An aluminium cheek under the pivot of an air nipper has to hold a steel screw pin that is taken out at every blade change. Aluminium threads would soon wear, so a separate threaded part is needed. Datum: the cheek's outer face.

- Seat in the cheek: 6.0 mm hole, 3.2 mm deep, running on at 5.8 mm to 3.7 mm. A 4 mm hole continues inward.
- The pin has an M3 thread, and a 4 mm shoulder that must come to rest 3 mm inside the face.
- An M3 thin nut, 5.5 mm across flats, is tightened against the outside.
- The part must neither turn with the pin nor be drawn inward through the cheek.
- It may stand out 1.5 mm at most, within a 10 mm circle.
- Light grease, indoors. 3,000 a year.

Tapping and knurling suit a free-cutting steel, so the insert is turned from 11SMnPb30 bar, knurled, tapped M3 right through, parted off and blackened.

Its barrel is 3 mm long, so the inner end is the face on which the pin's shoulder rests. At 6.06 mm over the knurl it presses into the 6.0 mm seat, and the knurl bites the aluminium to stop it turning. A chamfer at the inner end starts it straight.

Outside is a flange 8 mm across and 1 mm thick. It stops the insert from being drawn inward, and it gives the nut, 6.4 mm over its corners, a steel face to jam against instead of soft aluminium. The thread runs through the flange too, so the pin has 4 mm of it in all, less the pin's own run-out.

CAD program (FreeCAD, mm):

```python
"""Cheek insert."""

import FreeCAD as App
import Part
from FreeCAD import Vector

LEAD_IN = 0.3  # length of the chamfer at the barrel's inner end; it is half as deep
M3_D = 3
INSERT_D, INSERT_L, INSERT_PRESS = 6, 3, 0.06  # the barrel; its knurl stands 0.06 over the seat's diameter
FLANGE_D, FLANGE_T = 8, 1  # the nut bears on it

r = (INSERT_D + INSERT_PRESS) / 2
points = [(M3_D / 2, INSERT_L), (r - LEAD_IN / 2, INSERT_L), (r, INSERT_L - LEAD_IN), (r, 0), (FLANGE_D / 2, 0),
          (FLANGE_D / 2, -FLANGE_T), (M3_D / 2, -FLANGE_T)]
profile = Part.Face(Part.makePolygon([Vector(x, 0, z) for x, z in points + points[:1]]))

result = profile.revolve(Vector(0, 0, 0), Vector(0, 0, 1), 360)
Part.show(result)
```
